This piece hangs the right leg of a 1.1 kg walking robot from its hip yaw servo. Datum: the hip centre, where roll and pitch axes cross; y back, z up, in mm.

- Yaw servo above: axis y 18, lid z 25, horn 17 across facing down at z 20, four M2 on a 13 circle, and a hub 7.6 across that stands down to z 19. A 25 mm thrust ring and its shim surround the horn and need a running face at z 22.
- Pelvis round that servo: underside at z 24; the yoke turns below it.
- Hip block: y −14 to 39.5, sweeps a radius of 16 about the roll axis.
- Free horn on the block's front: 17 across, y −13.3 to −17.3. Four screw heads, 3.8 across and 2 high, stand on it on a 13 circle.
- Rear cheek: joins at y 41, screws x ±6.5, z 20.3.
- Thigh cheeks: 13 to 20.6 on the outer side and 13 to 20 on the inner, tops of radius 12, rolling up to 45° outward.

Standing on one leg gives 0.30 N·m in roll; the servos stall at 0.49 N·m. One a year, used indoors.

The leg's block must go in between two supports, so only the front one is part of this yoke; the rear cheek closes it afterwards. The result is an arm over the block with a lug turned down in front. Its corner is bent by every step. I print it in PLA on its side, so that the layers run round the corner, with 40 % infill.

The yoke is 21 mm wide. The arm's underside is at z 17, 1 mm above the block's sweep, and its top at z 23.5. Both flanks are scalloped where the thigh cheeks swing up at 45°.

A 25.4 mm recess takes the shim and the end of the ring, and four countersunk M2 screws go up into the yaw horn. The front lug is 5.7 mm thick. The free horn sits in its recess and the screw heads key into blind sockets, with 1 mm left in front of them. The lug ends at z −7.6, within the horn's radius, so that recess is open below. Two spigots locate the rear cheek.

The model, in build123d:

```python
"""Right hip yoke."""

import functools
import math
from build123d import *

X, Y, Z = Vector(1, 0, 0), Vector(0, 1, 0), Vector(0, 0, 1)
LEFT = 1
ANKLE_Z, SHIN, THIGH = 20, 61, 62
HIP_Z = ANKLE_Z + SHIN + THIGH
HIP_X = 26
YAW_Y = 18  # waist and hip yaw axes, behind the legs' pitch axes
SERVO_H = 23
HORN_D = 17
HORN_FACE = 5
HORN_PCD = 13
HUB_D, HUB_H = 7.6, 1
HORN_HOLES = [(a * HORN_PCD / 8 ** 0.5, b * HORN_PCD / 8 ** 0.5) for a in (1, -1) for b in (1, -1)]
FLOOR = 2
FIT = 0.2
GAP = 0.5
LEAD_IN = 0.4
CLEAR_D, PILOT_D, COUNTERBORE_D, SINK_D, PEG_D, PEG_H = 2.3, 1.6, 4.4, 4.5, 3.8, 2
SCREW_SEAT = HORN_FACE + 2.4
SPIGOT_D = 4.4
SPIGOT_H = 1.2
PILOT_DEPTH = 6
FACE = (SERVO_H + FLOOR) / 2  # a servo's top face, from the middle of its fork
STUD_D = 5.95
FREE_HORN_T = 4
FREE_HORN_SUNK = 1.2
YAW_RING_D = 25
BLOCK_FRONT = -14
ROLL_FACE = 40.5
FREE_HORN_Y = BLOCK_FRONT + FREE_HORN_SUNK - GAP
LUG_FRONT = -20.5
LUG_BACK = -14.8
ROLL_ROOM = 17  # radius that the block sweeps as it rolls, with its gap
YOKE_W, YOKE_TOP, YOKE_CHIN, YOKE_R, YOKE_ARCH = 21, 23.5, -7.6, 8, 18.4
YOKE_SCREWS = [(k * 6.5, 20.3) for k in (1, -1)]
THIGH_R = 12
THIGH_ROWS = [(0, -20, 20.6, -12, 12, 3), (-7, -20, 20.6, -12, 12, 3), (-14, -19.7, 20.6, -12, 12, 3), (-21, -18.9, 20, -12, 12, 3),
              (-28, -17.4, 18.4, -12, 12, 3), (-34, -15.4, 15.9, -12, 12, 3), (-40, -12.8, 12.8, -12, 11.8, 3), (-45, -12.2, 12.2, -12, 11.5, 2.5),
              (-51, -12.2, 12.2, -12, 11, 2.5), (-58, -12.2, 12.2, -12, 10, 2.5)]
HIP_OUT = 45
PELVIS_TOP = 193
YAW_FACE = PELVIS_TOP - FLOOR - SERVO_H
FRAME_Z = 196
YAW_GAP = FRAME_Z - PELVIS_TOP


def seat(at, out, tail):
    """Where a servo or a horn sits: z along its output, x toward the long end of its case."""
    return Location(Plane(origin=at, x_dir=tail, z_dir=out))


def spots(at, points, z=0):
    return [at * Pos(x, y, z) for x, y in points]


def yaw_seat(side):
    return seat((side * HIP_X, YAW_Y, YAW_FACE), -Z, -Y)


def rear_spots(y, points):
    return [seat((x, y, z), Y, X) for x, z in points]


FREE_HORN_SEAT = seat((FREE_HORN_Y - FREE_HORN_T + HORN_FACE) * Y, -Y, -Z)


def block(x, y, z, mode=Mode.ADD, at=Location()):
    """A rectangular pad or pocket between the given limits."""
    with Locations(at * Pos(sum(x) / 2, sum(y) / 2, sum(z) / 2)):
        Box(abs(x[1] - x[0]), abs(y[1] - y[0]), abs(z[1] - z[0]), mode=mode)


def both(half):
    return -half, half


def turned(*steps):
    """A solid of revolution about z through (diameter, z) steps."""
    with BuildPart() as solid:
        with BuildSketch(Plane.XZ):
            Polygon((0, steps[0][1]), *((d / 2, z) for d, z in steps), (0, steps[-1][1]), align=None)
        revolve(axis=Axis.Z)
    return solid.part


def bore(places, *steps, mode=Mode.SUBTRACT):
    """A stepped hole at each place, or a round boss."""
    tool = turned(*steps)
    with Locations(*places):
        add(tool, mode=mode)


def plan(plane, x0, x1, y0, y1, radius):
    with BuildSketch(plane) as sketch:
        with Locations(((x0 + x1) / 2, (y0 + y1) / 2)):
            RectangleRounded(x1 - x0, y1 - y0, radius)
    return sketch.sketch


def skin(rows, at=Location()):
    """The sections of a limb, for a loft."""
    return [plan(Plane(at * Pos(0, 0, z)), *size) for z, *size in rows]


def round_end(row, radius, trim):
    """Rows that close a cheek round its axis, from the tip inward; the rim draws in by trim at the two sides."""
    z, x0, x1, y0, y1, corner = row
    rows = []
    for angle in map(math.radians, (10, 24, 42, 65)):
        half, drawn = abs(radius) * math.sin(angle), 1 - math.sqrt(1 - math.cos(angle) ** 4)
        a, b = x0 + trim[0] * drawn, x1 - trim[1] * drawn
        rows.append((z + radius * math.cos(angle), a, b, -half, half, min(corner, 0.8 * half, 0.45 * (b - a))))
    return rows


def sunk_holes(places, depth, access):
    bore(places, (CLEAR_D, -depth), (CLEAR_D, (CLEAR_D - SINK_D) / 2), (SINK_D, 0), (SINK_D + FIT, 0), (SINK_D + FIT, access))


def pan_holes(places, depth, access):
    bore(places, (CLEAR_D, -depth), (CLEAR_D, 0), (COUNTERBORE_D, 0), (COUNTERBORE_D, access))


def pilots(places, depth=PILOT_DEPTH, d=PILOT_D):
    bore(places, (d, -depth), (d, -0.3), (d + 0.6, 0))


def horn_seat(at, face, fixing, access=6, pegs=HORN_HOLES):
    """The recess for the 17 mm horn, the pilot for its hub, and four holes on its 13 mm circle."""
    recess, hub = HORN_D + 2 * FIT, HUB_D + FIT
    top = HORN_FACE + HUB_H + FIT
    bore([at], (recess + 2 * LEAD_IN, face), (recess, face + LEAD_IN), (recess, HORN_FACE), (hub, HORN_FACE), (hub, top))
    if fixing != "pegs":
        bore([at], (COUNTERBORE_D, top), (COUNTERBORE_D, SCREW_SEAT + access))  # to the horn's centre screw
    if fixing == "pan":
        pan_holes(spots(at, HORN_HOLES, SCREW_SEAT), SCREW_SEAT - HORN_FACE, access)
    elif fixing == "sunk":
        sunk_holes(spots(at, HORN_HOLES, SCREW_SEAT), SCREW_SEAT - HORN_FACE, access)
    else:
        peg_holes(at, pegs)


def peg_holes(at, pegs=HORN_HOLES):
    """Blind sockets for the heads of the peg screws"""
    socket = PEG_D + 1.5 * FIT
    bore(spots(at, pegs, HORN_FACE), (socket + 0.2, 0), (socket, 0.3), (socket, PEG_H + FIT))


def spigots(places):
    """Two spigots locate and clock a loose cheek; its tapping screws go into them"""
    bore(places, (SPIGOT_D, -0.5), (SPIGOT_D, SPIGOT_H - 0.3), (SPIGOT_D - 0.6, SPIGOT_H), mode=Mode.ADD)
    pilots([place * Pos(0, 0, SPIGOT_H) for place in places], PILOT_DEPTH + SPIGOT_H)


def ring_seat(at, mouth, floor):
    """The recess that pilots a yaw ring"""
    room = YAW_RING_D + 2 * FIT
    bore([at], (room + 2 * LEAD_IN, mouth), (room, mouth + math.copysign(LEAD_IN, floor - mouth)), (room, floor))


def free_horn_seat(open_below=False):
    recess = HORN_D + 2 * FIT
    face = HORN_FACE - FREE_HORN_T + FREE_HORN_Y - LUG_BACK
    bore([FREE_HORN_SEAT], (recess + 0.6, face), (recess, face + 0.3), (recess, HORN_FACE), (STUD_D + 1, HORN_FACE), (STUD_D + 1, HORN_FACE + GAP))
    if open_below:
        block((-3, 12), both(12), (face, HORN_FACE), Mode.SUBTRACT, FREE_HORN_SEAT)


@functools.cache
def make_right_hip_yoke():
    with BuildPart() as yoke:
        with BuildSketch(Plane.YZ) as side:
            Polygon((LUG_FRONT, YOKE_CHIN), (LUG_BACK, YOKE_CHIN), (LUG_BACK, ROLL_ROOM), (-11, ROLL_ROOM), (-5, YOKE_ARCH), (4, YOKE_ARCH), (9, ROLL_ROOM),
                    (ROLL_FACE + GAP, ROLL_ROOM), (ROLL_FACE + GAP, YOKE_TOP), (LUG_FRONT, YOKE_TOP), align=None)
            fillet(side.vertices().group_by(Axis.X)[0].sort_by(Axis.Y)[-1], YOKE_R)
        extrude(amount=YOKE_W / 2, both=True)
        fillet(yoke.edges().filter_by(Axis.Y).group_by(Axis.Z)[0], 4.5)
        front = [e for e in yoke.edges() if e.center().Y < LUG_FRONT + 0.1 and e.center().Z < YOKE_TOP - YOKE_R - 1]
        fillet(front, 1.5)
        cheek = (0, FACE, THIGH_ROWS[0][2] + GAP, *both(THIGH_R + GAP), 3)  # the thigh swings into these scallops
        for turn in (0, 180):
            loft(skin(round_end(cheek, THIGH_R + GAP, (0, 3.6)) + [cheek], Rot(0, 0, turn) * Rot(0, -HIP_OUT, 0)), mode=Mode.SUBTRACT)
        with BuildSketch(Plane.YZ.offset(YOKE_W / 2), Plane.YZ.offset(-YOKE_W / 2)):  # blunts the scallops' lips
            Polygon((-12.5, ROLL_ROOM), (-7, YOKE_ARCH + 2), (7, YOKE_ARCH + 2), (12.5, ROLL_ROOM), align=None)
        extrude(amount=3.5, both=True, mode=Mode.SUBTRACT)
        yaw = Pos(-HIP_X, 0, -HIP_Z) * yaw_seat(LEFT)
        ring_seat(yaw, YAW_FACE - HIP_Z - YOKE_TOP, YAW_GAP)
        horn_seat(yaw, YAW_GAP, "sunk", 2)
        free_horn_seat(open_below=True)
        peg_holes(FREE_HORN_SEAT)
        spigots(rear_spots(ROLL_FACE + GAP, YOKE_SCREWS))
    return yoke.part


result = make_right_hip_yoke()
```
